Behind the open mouth of a toy puppy something must close the view into the head and carry the tongue. Measured from the middle of the line between the mouth's corners, the opening in the white ABS lower head is 20.6 mm wide and runs down in a curve to 8.9 mm below; the upper lip hangs in front, at its lowest 2 mm below that line. The tongue, 9.6 mm wide, has a round peg 2 mm across and 0.9 mm long behind its back face, 3.7 mm below the line. A screw tube of the lower head, about 7 mm across, stands upright in the middle, 1.1 mm behind the tongue's back face at the peg's height and 1.0 mm at the opening's lowest point. Small fingers will poke at it, and 100,000 a year are needed.

Nothing here needs more than a flat plate, so it is one: ABS, 1 mm thick, moulded in dark red so that it reads as the inside of a mouth without paint. ABS also glues well to the ABS head and tongue. The screw tube backs the plate: a finger that pokes the tongue presses the plate against the tube after 0.1 mm, so the glue round the edge doesn't carry the push alone. But at the opening's lowest point the tube leaves only 1.0 mm, so the plate as drawn has no play there, and one moulded a few hundredths too thick won't seat. It must be thinned from the back to 0.8 mm, which gives 0.2 mm of play. The tongue's peg then stands 0.1 mm out of the plate's back, still 0.2 mm clear of the tube, and is the first to meet it when the tongue is poked.

The outline is part of an ellipse. It reaches 0.5 mm past each corner and 0.3 mm below the opening's lowest point, so no slit shows round the edge. Its top is cut straight 2.5 mm above the corners, behind the upper lip, and the mould's gate goes there because nobody sees it.

A 2.06 mm hole takes the tongue's peg. It places the tongue for gluing, and the peg ends 0.1 mm short of the plate's back. A round peg doesn't keep the tongue from turning, so the gluing jig has to hold it upright until the glue sets.

The model, in CadQuery:

```python
"""Mouth. X runs to the rear and Z up; the plate's front face lies at x = -40.1, and the line between the mouth's corners at z = -3.3."""

import cadquery as cq

MOUTH = ((10.3, -3.3), (7.8, -7.2), (4.6, -10.7), (0, -12.2))
MOUTH_X = -40.1
MOUTH_THICK = 1
TONGUE_Z = -7
TONGUE_PEG = 2

profile = (
    cq.Sketch()
    .push([(0, MOUTH[0][1])])
    .ellipse(MOUTH[0][0] + 0.5, MOUTH[0][1] - MOUTH[-1][1] + 0.3)
    .reset()
    # flat top edge at z = -0.8
    .push([(0, -0.8 + 10 / 2)])
    .rect(30, 10, mode="s")
    .reset()
    .push([(0, TONGUE_Z)])
    .circle(TONGUE_PEG / 2 + 0.03, mode="s")
    .reset()
)

result = (
    cq.Workplane("YZ", origin=(MOUTH_X, 0, 0))
    .placeSketch(profile)
    .extrude(MOUTH_THICK)
)
```
